I need the base on which a mobile robot's control gear is mounted, inside the foot of its cabinet. Origin at the cabinet's centre.

It rests on four corner blocks that begin 170 mm out in x and y, and the cabinet's eight M8 bolts pass down through it at (±240, ±200) and (±200, ±240). Rails start at 285 mm on all sides, and posts fill the corners beyond 255 mm.

The units are fixed with M4 screws from above; nobody can reach underneath. Controller: (±219.5, −145) and (±219.5, 55). Inverter: (−205 and 69, 127 and 162). Programmable controller: (88 and 222, 147). Earth bar: (13 and 107, 256). Relay rail: (±140, −235). Together they weigh 17 kg. A rubber sleeve for cables, 40 mm thick, fits at (−250, 120). The metal should help to earth the units. Fifty a year, dry indoors.

No hand can get below, so the threads have to be in the sheet itself. Four millimetres of steel gives M4 nearly six turns, and is stiff enough to lie flat across the 340 mm between the blocks without folded edges. I choose galvanised DX51D because it needs no paint, so the units' feet touch bare metal.

The outline is a 566 mm square with a 30 mm step cut from each corner. That leaves 2 mm to the rails and 2 mm to the posts, so the tray drops in from above once the frame stands.

Everything is laser-cut in one go: fourteen holes for the M4 threads, which are tapped afterwards, the 40 mm hole that grips the cable sleeve, and eight 10 mm holes for the M8 bolts. Those bolts clamp the tray to its blocks, so it needs no fixings of its own. It weighs about 10 kg.

The part in OpenSCAD (millimetres):

```openscad
// Tray. x and y run from the cabinet's centre, z from the floor: the underside lies at 321.

$fn = 96;

HALF = 315;
CELL = 30;
POST = 60;
FRAME_Z = 321;
SLEEVE_D = 40;
RISER = [-250, 120];
BLOCK_BOLTS = [[240, 200], [200, 240]];
TRAY_T = 4;

// A bought box with two ears; rows are the places of its screws along each ear.
// [x, y, length, rows]
TRAY_UNITS = [
    [0, -45, 425, [-100, 100]],   // Arm controller
    [-68, 167, 260, [-40, -5]],   // Inverter
    [155, 167, 120, [-20]],       // Supervisory controller
    [60, 256, 80, [0]]            // Earth bar
];
DIN_RAIL_Y = -235;
DIN_RAIL_SCREWS = [-140, 140];
QUARTERS = [0, 90, 180, 270];

far = HALF - CELL - 2;
notch = HALF - POST - 2;

module rounded_rectangle(size, r) {
    offset(r = r) offset(delta = -r) square(size, center = true);
}

module unit_screws(d) {
    for (u = TRAY_UNITS, s = [-1, 1], row = u[3])
        translate([u[0] + s * (u[2] / 2 + 7), u[1] + row]) circle(d = d);
}

module tray_bolts(d) {
    for (a = QUARTERS, p = BLOCK_BOLTS)
        rotate(a) translate(p) circle(d = d);
}

module din_rail_screws(d) {
    for (x = DIN_RAIL_SCREWS)
        translate([x, DIN_RAIL_Y]) circle(d = d);
}

module tray() {
    translate([0, 0, FRAME_Z])
        linear_extrude(height = TRAY_T)
            difference() {
                union() {
                    rounded_rectangle([2 * far, 2 * notch], 3);
                    rounded_rectangle([2 * notch, 2 * far], 3);
                }
                tray_bolts(10);
                translate(RISER) circle(d = SLEEVE_D);
                unit_screws(4);
                din_rail_screws(4);
            }
}

tray();
```
